- Lift-out work surface in a clean-room cabinet. Two lie side by side, left and right of a middle rail, and should be interchangeable.
- Datum: the panel's middle, at deck height; x along it, y to the rear.
- It rests on two bearers 25 wide, at x = ±535, whose tops lie 25 below deck height.
- Neighbours: middle rail at x = 590 (left place) or -590 (right place); front panel's edge at y = -127.5; rear beam at y = 127.5; end rail at x = -600 (left place) or 600 (right place).
- In the right place, cables rise through the deck, with their centres within x = 558 to 592, y = 72 to 121. The first, at x = 558.5, is a wrapped bundle about 11 thick.
- A hand may lean anywhere with 150 N. The panel may not tip.
- Lifted by hand, without a tool; wiped with alcohol.
- 24 a year.

A loose panel on two distant bearers needs depth, not thickness. I fold 1.5 mm stainless steel 304 into a pan of 1178 × 251 mm with 25 mm edges, which stand on the bearers and bring the top to deck height.

With 150 N at mid-span the moment is 150 × 1.045 / 4 = 39 N m. The section at the hand hole has a modulus of about 560 mm³, so the stress is 70 MPa. At one long edge a single lip takes most of it, roughly 140 MPa, still under the yield stress.

The ends overhang the bearers by 41 mm, and by 52 mm once the panel has slid to its end rail. There 150 N tips with 8 N m, while the panel's own 4.2 kg holds with 22.

A hole of 85 × 26 mm near the front edge takes the fingers. The rear right corner is notched by 50 × 65 mm for the cables. The first bundle reaches x = 553, so the edge of a notch 35 mm wide, at x = 554, would press into it by 1 mm. The panel can also slide 11 mm toward the end rail, which would push even a notch of 40 mm into the bundle by 7 mm. At 50 mm the edge lies at x = 539, 14 mm from the bundle, which leaves 3 mm after the slide. The rear edge still stands on 16 mm of its bearer, and on 5 mm when the left panel slides to its own end rail. I push a polyethylene edging, at most 2 mm thick, on the notch's cut edges, as they pass close to the cables when the panel is lifted. It bears alcohol, and after the slide it still clears the bundle by 1 mm. As both panels are alike, the left one has an unused notch beside the middle rail.

The model, in FreeCAD, without the edging:

```python
"""Rear deck panel."""

import FreeCAD as App
import Part
from FreeCAD import Vector

UP = Vector(0, 0, 1)


def about(middle, size):
    return (middle - size / 2, middle + size / 2)


POST = 50
RAIL = 40
SKIN = 1.5
PANEL_GAP = 2
STATION_L = 2500
WALL_Y = 610
MIDDLE = STATION_L / 2
CENTRE_X = about(MIDDLE, RAIL)
DECK_SEAM, DECK_W = 355, CENTRE_X[0] - POST - PANEL_GAP
DECK_LIP = 25
DECK_ROWS = {"Rear deck panel": (DECK_SEAM + PANEL_GAP, WALL_Y - PANEL_GAP)}
DECK_PULL_IN = 55


def slab(w, h, z, spot=(0, 0), corner=0):
    """A rectangle about the spot, over the range z."""
    u, v = spot
    box = Part.makeBox(w, h, z[1] - z[0], Vector(u - w / 2, v - h / 2, z[0]))
    if corner:
        middle = sum(z) / 2
        box = box.makeFillet(corner, [e for e in box.Edges if abs(e.CenterOfMass.z - middle) < 1e-6])
    return box


def rounded_block(length, w, z, radius):
    """A block along x with its two long top edges rounded."""
    box = slab(length, w, z)
    edges = [e for e in box.Edges
             if abs(e.CenterOfMass.x) < 1e-6 and abs(e.CenterOfMass.z - z[1]) < 1e-6]
    return box.makeFillet(radius, edges)


def channel(w, t, depth, length):
    """A folded channel along x, open below; the inside radius is t."""
    outside = rounded_block(length, w, (-depth, 0), 2 * t)
    inside = rounded_block(length, w - 2 * t, (-depth, -t), t)
    return outside.cut(inside)


def pan(w, h, t, depth):
    """A sheet with its face on z = 0 and four edges folded back, relieved at the corners."""
    sheet = channel(h, t, depth, w - 6 * t)
    side_flanges = channel(w, t, depth, h - 6 * t).rotated(Vector(0, 0, 0), UP, 90)
    return sheet.fuse(side_flanges).removeSplitter()


def make_rear_deck_panel():
    start, end = DECK_ROWS["Rear deck panel"]
    depth = end - start
    part = pan(DECK_W, depth, SKIN, DECK_LIP)
    part = part.cut(slab(85, 26, (-SKIN, 0), (0, DECK_PULL_IN - depth / 2), corner=4))  # hand hole
    # Way for the conduits, clear of them when the panel slides by 11; a plastic edging goes on its cut edges
    part = part.cut(slab(100, 130, (-DECK_LIP, 0), (DECK_W / 2, depth / 2)))
    return part.removeSplitter()


result = make_rear_deck_panel()
Part.show(result)
```
